- End wall of the first stage of an oil-sealed vane pump. It carries the rotor's front bearing and the shaft seals, and hangs the pump body from a housing.
- Datum: shaft axis; z = 0 at the stator's face, z toward the motor, y up (mm).
- Stator at z = 0: bore 120, centred 9 below the axis. Oil gallery (3 bar) at x = 0, y = 76 and ballast air at x = −51, y = 50, both 6 wide.
- Housing wall at z = 28, bored 52; the ballast air goes on through it. A 6 mm dowel stands 4 out of it at x = 22, y = 72 and sets the body's angle about the shaft.
- Baffle on the plate's top at y = 88, held by two M4 screws at x = −52 and −22, z = 8.
- Rotor journal 24.96, 1,400 rpm. With 1.2 bar across a 102 × 125 rotor, half on each bearing, the load is 765 N.
- Two seals, 25 × 40 × 7, whose inner side must stay under oil.
- The body weighs about 32 kg, centred 128 from the housing.
- Oil case outside, open air beyond the housing; runs at about 75 °C.
- 600 a year.

The journal can run directly in grey iron, so the plate is sand-cast in it, bored, and ground flat where it seals the stage. The bearing has 15 mm of length behind its lead-in. Less the 38 mm² oil hole, it carries 765 / (25 × 15 − 38) = 2.3 MPa, acceptable with pressure-fed oil. A plugged 7 mm drilling from the top crosses the gallery and feeds it.

A 6 mm long spigot of 51.96 mm centres the body in the housing. It also gives the seals depth: both fit a 15 mm seat that starts inside the spigot. Oil leaking from the bearing fills the room behind them. Its overflow hole lies just above the journal, so oil stands over the shaft before it drains to the case.

Four M8 threads on a 74 mm circle take the body's weight. An O-ring groove of 91 mm mean diameter surrounds them, so case oil can't escape along the screws. The three M8 heads that hold the stator are sunk 9 mm, below the joint face.

CAD program (CadQuery, mm):

```python
"""Front plate."""

import math
import cadquery as cq

DRAFT = 1  # castings fall away from their parting
PITCH = {3: 0.5, 4: 0.7, 5: 0.8, 6: 1, 8: 1.25}
CLEAR = {3: 3.4, 4: 4.5, 5: 5.5, 6: 6.6, 8: 9}
LEAD_IN, LEAD_SLOPE = 1, math.tan(math.radians(30))  # at bearings, spigots and seal seats
RING_SEAT_D, RING_SET = 16, 1.5  # seat of a 12 x 2 O-ring
SINK_D, SINK = 14, 9  # counterbore for M8
BALLAST = (24, -51)
SPIGOT_D = 52
SPIGOT_L = 6
MOUNT_PCD = 74
BORE_D, ROTOR_D = 120, 102  # 0.644 L a turn
BORE_AT = (0, (ROTOR_D - BORE_D) / 2)
FRONT_T = 28
BODY_R, BODY_TOP = 69, 88
BODY = [(-65, -65, 11), (0, -65), (0, -74), (50, -74, 11), (65, -59, 11), (65, 46, 8), (14, BODY_TOP + 3, 8), (-65, BODY_TOP + 3, 3)]
BOLTS = [(-54, -54), (54, -54), (54, 36), (-54, 36)]
FRONT_BOLTS = [*BOLTS[:2], (-13, 60)]
DOWELS = [(-38, 47), (38, -65)]
DOWEL_DEPTH = 10
UPPER_DOWELS = [(22, 72), (-58, 60)]  # only the first is used here
BODY_DOWEL = UPPER_DOWELS[0]  # the housing's dowel, which sets the body's angle once the spigot has entered
DOWEL_SLIP = 6.02
DOWEL_FREE = 6.1
BEARING_D = 25
SEAL_D = 40
SEAL_DEPTH = 15
SEAL_ROOM_D = 32
SEAL_ROOM_Z = 16
OVERFLOW, OVERFLOW_L = (16.5, SEAL_ROOM_Z - 1), 66  # at the top of the seals' oil room, so that it stays full
FACE_RING_D, FACE_RING_W, FACE_RING_DEPTH = 91, 4, 2.3
GALLERY = (0, 76)
AIRWAY = (BALLAST[1], 50)
WAY_D = 6
FRONT_FEED_Z = 7
PLUG_D = 8
PLUG_PITCH = 1
PLUG_TAP = 11
BAFFLE_SCREWS_Y, BAFFLE_SCREW_Z = (-52, -22), 8


def turned(profile):
    """A solid of revolution about z from (diameter, z) corners."""
    points = [(d / 2, z) for d, z in profile]
    return cq.Workplane("XZ").polyline(points).close().revolve(360, (0, 0, 0), (0, 1, 0))


def body_section():
    """The outline of the casting at its parting."""
    points = [c[:2] for c in BODY]
    section = cq.Sketch().polygon([*points, points[0]])
    for u, v, radius in (c for c in BODY if len(c) == 3):
        section = section.reset().vertices(cq.selectors.NearestToPointSelector((u, v, 0))).fillet(radius)
    return (
        section.reset()
        .push([BORE_AT])
        .circle(BODY_R)
        .clean()
        .reset()
        .vertices()
        .filter(lambda v: abs(math.dist(v.toTuple()[:2], BORE_AT) - BODY_R) < 0.01 and abs(v.X) < BODY_R - 1)
        .fillet(6)
        .reset()
    )


def body_casting(thickness):
    """The outside of a plate, drafted both ways from its parting."""
    half = cq.Workplane("XY").placeSketch(body_section()).extrude(thickness / 2, taper=DRAFT)
    above = cq.Workplane("XY").box(200, 20, 100).translate((0, BODY_TOP + 10, 0))
    return half.union(half.mirror("XY")).cut(above).translate((0, 0, thickness / 2))


nose, spigot = FRONT_T + SPIGOT_L, SPIGOT_D - 0.04
lead = 2 * LEAD_IN * LEAD_SLOPE

# Bearing, seal room and seal seat
bore = turned([
    (0, 0),
    (BEARING_D + lead, 0),
    (BEARING_D, LEAD_IN),
    (BEARING_D, SEAL_ROOM_Z),
    (SEAL_ROOM_D, SEAL_ROOM_Z),
    (SEAL_ROOM_D, nose - SEAL_DEPTH),
    (SEAL_D, nose - SEAL_DEPTH),
    (SEAL_D, nose - LEAD_IN),
    (SEAL_D + lead, nose),
    (0, nose),
])

front = (
    body_casting(FRONT_T)
    .union(turned([(0, 0), (spigot, 0), (spigot, nose - LEAD_IN), (spigot - lead, nose), (0, nose)]))
    .cut(bore)
)

# Oil gallery, from the back
front = front.copyWorkplane(cq.Workplane("XY")).pushPoints([GALLERY]).circle(WAY_D / 2).cutBlind(FRONT_FEED_Z)

# Plugged drilling down to the bearing, and baffle screws, from the top; points are (z, x)
baffle_screws = [(BAFFLE_SCREW_Z, x) for x in BAFFLE_SCREWS_Y]
front = (
    front.copyWorkplane(cq.Workplane("ZX", origin=(0, BODY_TOP, 0)))
    .pushPoints([(FRONT_FEED_Z, 0)])
    .hole(PLUG_D, PLUG_TAP)
    .pushPoints([(FRONT_FEED_Z, 0)])
    .hole(PLUG_D - PLUG_PITCH, BODY_TOP)
    .pushPoints(baffle_screws)
    .hole(4, 10)
    .pushPoints(baffle_screws)
    .hole(4 - PITCH[4], 10 + 2 * PITCH[4])
)

# Overflow, from the side
front = (
    front.copyWorkplane(cq.Workplane("YZ", origin=(BODY_R, 0, 0)))
    .pushPoints([OVERFLOW])
    .hole(WAY_D, OVERFLOW_L)
)

# Face ring, bolts, dowels, mount screws and airway, from the front
front = (
    front.copyWorkplane(cq.Workplane("XY", origin=(0, 0, FRONT_T)))
    .circle((FACE_RING_D + FACE_RING_W) / 2)
    .circle((FACE_RING_D - FACE_RING_W) / 2)
    .cutBlind(-FACE_RING_DEPTH)
    .pushPoints(FRONT_BOLTS)
    .cboreHole(CLEAR[8], SINK_D, SINK)
    .pushPoints(DOWELS)
    .hole(DOWEL_SLIP)
    .pushPoints([BODY_DOWEL])
    .hole(DOWEL_FREE, DOWEL_DEPTH)
    .polarArray(MOUNT_PCD / 2, 45, 360, 4)
    .hole(8, 16)
    .polarArray(MOUNT_PCD / 2, 45, 360, 4)
    .hole(8 - PITCH[8], 16 + 2 * PITCH[8])
    .pushPoints([AIRWAY])
    .cboreHole(WAY_D, RING_SEAT_D, RING_SET)
)

result = front
```
